- Removable lid and inner side wall of an electronics pod on a robot's turret; IP55 with sealant in the seams.
- Datum: x forward from the turret's axis, y outward from the vehicle's centre plane, z up from the base plate.
- Outer wall: y = 90 to 100, top at z = 102, M4 threads at x = -40 and 60, y = 95.
- Rear wall: x = -73 to -63, top at z = 102, M4 thread at x = -68, y = 50.
- Front: a post with its rear face at x = 80, from y = 30 to 90, rises past the pod. Its upright corners are rounded to 4 mm. A ledge on it supports a lid at z = 102.
- Rear wall and ledge end at y = 30, where their top corners are rounded to 3 mm.
- A computer on top of the post overhangs the pod from x = 14 forward and from y = 28 to 94, with its underside at z = 164. The plate that carries it overhangs too, from x = 20 forward and from y = 30 to 90, with its underside at z = 158.
- Inner side, at y = 30: a sill 10 mm high, and a cable plate from x = 40 to 80, 64 mm high, whose front 10 mm rise to z = 92. Two 19 mm hexagon glands stand out of it at x = 62, z = 19 and 44.
- A cylinder swings up to y = 26.
- 20 a year.

The pod already has an outer wall and two ends. What is missing is a top and an inner side, so one sheet with one bend closes both and leaves no seam along that edge. I use 2 mm 5052-H32, laser-cut and folded with a 3 mm inside radius.

The top lies on the walls at z = 102. The side lies against sill and cable plate at y = 30 and ends at y = 28, clear of the cylinder. The flat laps give the sealant a face to sit on.

A notch at the lower front corner clears the glands. It starts at x = 47 and reaches up to z = 58, so the sheet still laps the cable plate by 7 mm at the side and 6 mm above.

At the post the top is cut back to x = 79.5. A 9.5 mm wide tongue runs 12 mm further along the outer wall and covers the joint at the post's corner. Three M4 screws, all put in from above, hold the cover. The one at x = 60 sits at the edge of the computer's overhang, so it takes an angled key in the 54 mm between the lid and the computer's plate.

If the sheet meets the base plate and the post with no gap, a fold that is 0.3 mm out keeps it off its seats. So the side ends 0.5 mm above the base plate, and the cut round the post stands 0.5 mm clear of both its faces. Sealant fills these gaps.

The model, in build123d:

```python
"""Board cover. Here the base plate's top is at z = 466, and y is negative outward: the brief's y = 30, z = 0 is y = -30, z = 466."""

import math
from build123d import *

BASE_Z = (436, 466)
POD_IN = 28
CHEEK_Y = (90, 100)
POD_X = (-73, 180)
POD_TOP = 568
PEDESTAL_X = (80, 180)
PEDESTAL_Y = (-90, -30)
CLEAR = {3: 3.4, 4: 4.5, 5: 5.5, 6: 6.6, 8: 9, 10: 11}  # ISO 273 medium
CUT = Mode.SUBTRACT


def spot(axis, p, level):
    return Vector({"x": (level, p[0], p[1]), "y": (p[0], level, p[1]), "z": (p[0], p[1], level)}[axis])


def grid(us, vs):
    return [(u, v) for u in us for v in vs]


def rect(us, vs, r=0):
    return [(us[0], vs[0], r), (us[1], vs[0], r), (us[1], vs[1], r), (us[0], vs[1], r)]


def outline(points, axis, level, closed=True):
    """Lines through the points; a third number rounds that corner."""
    at, corners = [spot(axis, p, level) for p in points], []
    for k, p in enumerate(points):
        if len(p) < 3 or not p[2]:
            corners.append([at[k]])
            continue
        u, v = (at[k - 1] - at[k]).normalized(), (at[(k + 1) % len(at)] - at[k]).normalized()
        half = math.acos(u.dot(v)) / 2
        leg = p[2] / math.tan(half)
        corners.append([at[k] + u * leg, at[k] + (u + v).normalized() * (p[2] / math.sin(half) - p[2]), at[k] + v * leg])
    edges = []
    for here, after in zip(corners, corners[1:] + corners[:closed]):
        if len(here) == 3:
            edges.append(Edge.make_three_point_arc(*here))
        if (after[0] - here[-1]).length > 1e-6:
            edges.append(Edge.make_line(here[-1], after[0]))
    return Wire(edges)


def prism(points, axis, a, b, mode=Mode.ADD):
    extrude(Face(outline(points, axis, min(a, b))), abs(b - a), dir=spot(axis, (0, 0), 1), mode=mode)


def rod(d, axis, points, a, b, mode=Mode.ADD):
    way = spot(axis, (0, 0), 1)
    extrude([Face(Wire.make_circle(d / 2, Plane(spot(axis, p, min(a, b)), z_dir=way))) for p in points], abs(b - a), dir=way, mode=mode)


def holes(d, axis, points, a, b):
    rod(d, axis, points, a, b, CUT)


def folded(line, t, r, axis, a, b):
    """Sheet of thickness t along a centre line, with inside radius r at each bend."""
    at, sides = [Vector(*p) for p in line], {1: [], -1: []}
    ways = [(q - p).normalized() for p, q in zip(at, at[1:])]
    for p, u, v in zip(at, ways[:1] + ways, ways + ways[-1:]):
        left, turn = Vector(-(u + v).Y, (u + v).X) / (1 + u.dot(v)), u.cross(v).Z
        for side, points in sides.items():
            q = p + left * (side * t / 2)
            points.append((q.X, q.Y, 0 if abs(turn) < 1e-9 else r if turn * side > 0 else r + t))
    prism(sides[1] + sides[-1][::-1], axis, a, b)


POD_SCREW_X = (-40, 60)
GAP = 0.5  # to the base plate and the post, for folding error; sealant fills it

back, side = PEDESTAL_X[0] - GAP, PEDESTAL_Y[0] - GAP
with BuildPart() as p:
    folded([(-CHEEK_Y[1], POD_TOP + 1), (-POD_IN - 1, POD_TOP + 1), (-POD_IN - 1, BASE_Z[1] + GAP)], 2, 3, "x", POD_X[0], back + 12)
    prism([(back, side, 4 + GAP), (back + 12, side), (back + 12, 0), (back, 0)], "z", BASE_Z[1], POD_TOP + 2, CUT)  # fits round the post's corner
    prism(rect((47, 90), (450, 524), 4), "y", -POD_IN - 2, -POD_IN, CUT)  # closed by the cable plate
    holes(CLEAR[4], "z", grid(POD_SCREW_X, [-sum(CHEEK_Y) / 2]) + [(POD_X[0] + 5, -50)], POD_TOP, POD_TOP + 2)

result = p.part
```
